A plastic gear has to spin freely at 1,400 rpm on a 3 mm hexagon shaft that itself turns the same way at only 91 rpm, so the shaft needs a round running surface there. The gear's bore is 4.12 mm in diameter and 16.2 mm long; a loose ring stands at one end of it and the hub of a driven gear at the other, and both must be able to touch the gear's own end faces. The radial load is about 3 N, the parts go together by hand without glue, no lubricant is used, and the yearly need is 50,000.

The sleeve turns with the shaft, and the gear runs on its outside. Brass against plastic runs dry at this speed: 3.14 x 4 x 1,309 / 60 = 274 mm/s at about 3 N.

The outside is 4 mm, which gives the gear 0.12 mm of play. The bore is a hexagon of 3.03 mm across flats, so the sleeve slides on by hand, either way round, and cannot slip on the shaft. That leaves 0.25 mm of wall over the corners, too thin for a press fit, and none is needed.

At 15.8 mm it is 0.4 mm shorter than the gear's bore. The neighbours therefore meet the gear first, and the sleeve never sets its end play.

Drawn tube already has the right outside. It only has to be sawn to length, broached and tumbled.

The model, in CadQuery:

```python
"""Shaft sleeve."""

import math

import cadquery as cq

HEX = 3  # hexagon bar, across flats
CROWN_LENGTH = 16.2
SLEEVE_D, SLEEVE_HEX, SLEEVE_LENGTH = 4, HEX + 0.03, CROWN_LENGTH - 0.4


def make_shaft_sleeve():
    """A round journal for the crown gear. It slides on the hexagon either way round, and lies shut in between bush and final gear."""
    return (
        cq.Workplane("XY")
        .workplane(offset=-SLEEVE_LENGTH / 2)
        .circle(SLEEVE_D / 2)
        .polygon(6, SLEEVE_HEX / math.cos(math.pi / 6))
        .extrude(SLEEVE_LENGTH)
    )


result = make_shaft_sleeve()
```
